A camera quadcopter has a ring-shaped guard round each rotor. This part protects the outer quarter of the ring's lower plate and is also the aircraft's foot there.

Measured from the rotor's axis and the ground:
- The plate's edge has a radius of 87.5 mm; its underside is at 4 mm and its top at 8 mm.
- Three M3 x 10 button-head screws (head 5.7 mm across, 1.65 mm high) come from below at 83.5 mm radius, at 0, 45 and 90 degrees. They must reach at least 4 mm into posts that stand on the plate.
- The ring's opening, radius 79.5 mm, must stay free for air.
- A hard landing on one corner puts 175 N on the part.
- It scrapes walls and ground outdoors, and is replaced on location.
- 160 a year.

One piece has to wrap the plate's edge, hide three screw heads and stand on the ground. Printing it in PA12 powder gives that shape without a mould, which 160 a year would not repay.

A 2 mm band stands 0.3 mm off the plate's edge and reaches from 1.4 to 8.4 mm high, so the whole 4 mm edge is covered. It swells round the end posts and has a flat, 22 mm wide, at the corner.

Three tabs, 4 mm thick, reach under the ring. The middle one is 24 mm wide and takes the corner landing: 175 N on about 203 mm² is under 1 MPa. Pockets 2.4 mm deep sink the heads 0.75 mm clear of the ground. The 1.6 mm left under each head lets the screw reach 4.4 mm into its post. PA12 is tough but stiff, so it resists scraping better than it cushions.

The model, in build123d:

```python
"""Lower bumper."""

import math
from build123d import *

M3 = 3
PRINT_PLAY = 0.5  # on a width or diameter of a printed piece
PRINT_CLEAR = M3 + PRINT_PLAY
RING_IN, RING_OUT, POST_CIRCLE = 79.5, 87.5, 83.5  # radii
FOOT_H = 4
POST_ANGLES = (0, 45, 90)
BUMPER_IN, BUMPER_OUT, BUMPER_OVERRUN = RING_OUT + 0.3, 89.8, 4.5
BUMPER_SWELL = 7  # radius round a post
TAB_IN, TAB_W, TAB_T, HEAD_POCKET = RING_IN, 13, 1.6, 6.4
LOWER_BUMPER_Z, LOWER_BUMPER_H, FOOT_W = 1.4, 7, 24
FACET_W, FACET_BLEND = 22, 20  # the flat on the lower bumper's corner; degrees from its middle to where it has run out


def polar(radius, angle):
    return radius * math.cos(math.radians(angle)), radius * math.sin(math.radians(angle))


def bumper_band(facet=False):
    """The strip round a ring's outer quarter, which swells at each post, or with a facet only at the end posts; the origin is the rotor's axis."""
    first, middle, last = POST_ANGLES[0] - BUMPER_OVERRUN, POST_ANGLES[1], POST_ANGLES[-1] + BUMPER_OVERRUN
    with BuildSketch() as band:
        Circle(BUMPER_OUT)
        with Locations(*[polar(POST_CIRCLE, t) for t in (POST_ANGLES[::2] if facet else POST_ANGLES)]):
            Circle(BUMPER_SWELL)
        if facet:
            crown, (x, y) = POST_CIRCLE + BUMPER_SWELL + 0.5, polar(BUMPER_OUT - 0.2, FACET_BLEND)
            Polygon((x, -y), (crown, -FACET_W / 2), (crown, FACET_W / 2), (x, y), rotation=middle, align=None)
        Circle(BUMPER_IN, mode=Mode.SUBTRACT)
        Polygon((0, 0), *[polar(2 * RING_OUT, t) for t in (first, middle, last)], align=None, mode=Mode.INTERSECT)
    return band.sketch


def bumper_tabs(widths):
    with BuildSketch() as tabs:
        for angle, width in zip(POST_ANGLES, widths):
            with Locations(polar(RING_OUT, angle)):
                RectangleRounded(2 * (RING_OUT - TAB_IN), width, 3.5, rotation=angle)
        Circle(BUMPER_OUT, mode=Mode.INTERSECT)
    return tabs.sketch


band, feet = bumper_band(facet=True), bumper_tabs([TAB_W, FOOT_W, TAB_W])
with BuildPart() as bumper:
    with BuildSketch(Plane.XY.offset(LOWER_BUMPER_Z)):
        add(band)
    extrude(amount=LOWER_BUMPER_H)
    extrude(feet, amount=FOOT_H, dir=(0, 0, 1))
    with Locations(*[Pos(*polar(POST_CIRCLE, t)) * Rot(180, 0, 0) for t in POST_ANGLES]):
        CounterBoreHole(PRINT_CLEAR / 2, HEAD_POCKET / 2, FOOT_H - TAB_T)

result = bumper.part
```
